Turned by the fingers, this spindle moves the X table of a laboratory wafer scriber over 25 mm, in steps set to 0.01 mm, against up to 10 N, and holds it there. Measured along its axis from the left end of the bronze bush that carries it (bore 5 mm, 14 mm long), a thrust collar of 5 mm bore lies at 14 to 22 mm, and a knob with a 5 mm bore, 16 mm deep, starts at 61 mm; between them travels a nut, 14 mm long and tapped M6 × 0.5, and on the bush's left end a shim and a disc spring must be held at 0.95 mm together, where they press with 38 N. The spindle enters from the right through the nut, works in a clean, dry room, and is needed 40 times a year.

The travel and the nut set the thread's length: 25 + 14 = 39 mm, from collar to knob. At 0.5 mm a turn, 0.01 mm is 7.2° of the knob. The thread climbs at only atan(0.5 / (π × 5.7)) = 1.6°, so the table can't turn the spindle back.

The journal is Ø4.96, thinner than the thread's root. It therefore passes through the nut, runs in the bush with 0.04 mm of play, and leaves a step at the thread's end for the collar to seat on. Its left end stands 0.95 mm out of the bush. A washer drawn against that end by a screw in the M3 thread then fixes the disc spring's height, without any feel from the fitter. The right end is a Ø4.98 seat, 14 mm long, for the knob.

It is turned from stainless 303, which cuts freely and needs no plating that would fill the fine thread.

The part in build123d (millimetres):

```python
"""X spindle. M6 x 0.5; its journal passes through the nut, and the collar lies against the thread's end.
z runs along the spindle from left to right, and the bush's left end lies at z = -9."""

from build123d import *

PITCH = {2: 0.4, 2.5: 0.45, 3: 0.5, 4: 0.7, 5: 0.8, 6: 1}
SPINDLE_COLLAR = 8
JOURNAL_D = 5
SPINDLE_ARM = (-12, 5)
SPINDLE_SHOULDER = SPINDLE_ARM[1] + SPINDLE_COLLAR
SPINDLE_RECESS = (11, 3.5)  # in the arm's left face, round the spindle's end screw
SPINDLE_BUSH = (SPINDLE_ARM[0] + SPINDLE_RECESS[1] - 0.5, SPINDLE_ARM[1])
SHIM = (JOURNAL_D, 10, 0.5)  # DIN 988
DISC_SPRING_H = 0.45
SPINDLE_START = SPINDLE_BUSH[0] - SHIM[2] - DISC_SPRING_H
SPINDLE_KNOB_X = 52
SPINDLE_END = 66
Z = Vector(0, 0, 1)
CUT = Mode.SUBTRACT
STANDING = (Align.CENTER, Align.CENTER, Align.MIN)


def at(point, way=Z, along=None):
    """The place at point whose z axis is way."""
    return Location(Plane(origin=point, x_dir=along, z_dir=way))


def rod(d, length, way, *starts, mode=Mode.ADD):
    with Locations(*(at(start, way) for start in starts)):
        Cylinder(d / 2, length, align=STANDING, mode=mode)


def drill(d, depth, way, *mouths):
    rod(d, depth, way, *mouths, mode=CUT)


def tap(size, depth, way, *mouths):
    """Blind threads; the core drill goes three pitches deeper."""
    drill(size, depth, way, *mouths)
    drill(size - PITCH[size], depth + 3 * PITCH[size], way, *mouths)


def turned(*rows, bore=0, place=Location(), mode=Mode.ADD):
    """Revolves rows of (diameter, z) about the z axis of place."""
    points = [(bore / 2, rows[0][1]), *((d / 2, z) for d, z in rows), (bore / 2, rows[-1][1])]
    with BuildSketch(Plane(place * Plane.XZ.location), mode=Mode.PRIVATE) as section:
        Polygon(*dict.fromkeys(points), align=None)
    revolve(section.sketch, Axis.Z.located(place), mode=mode)


start, journal, seat = SPINDLE_START, JOURNAL_D - 0.04, JOURNAL_D - 0.02
with BuildPart() as spindle:
    turned((journal, start), (journal, SPINDLE_SHOULDER), (6, SPINDLE_SHOULDER), (6, SPINDLE_KNOB_X - 0.5), (seat, SPINDLE_KNOB_X), (seat, SPINDLE_END))
    tap(3, 7, Z, (0, 0, start))

result = spindle.part
```
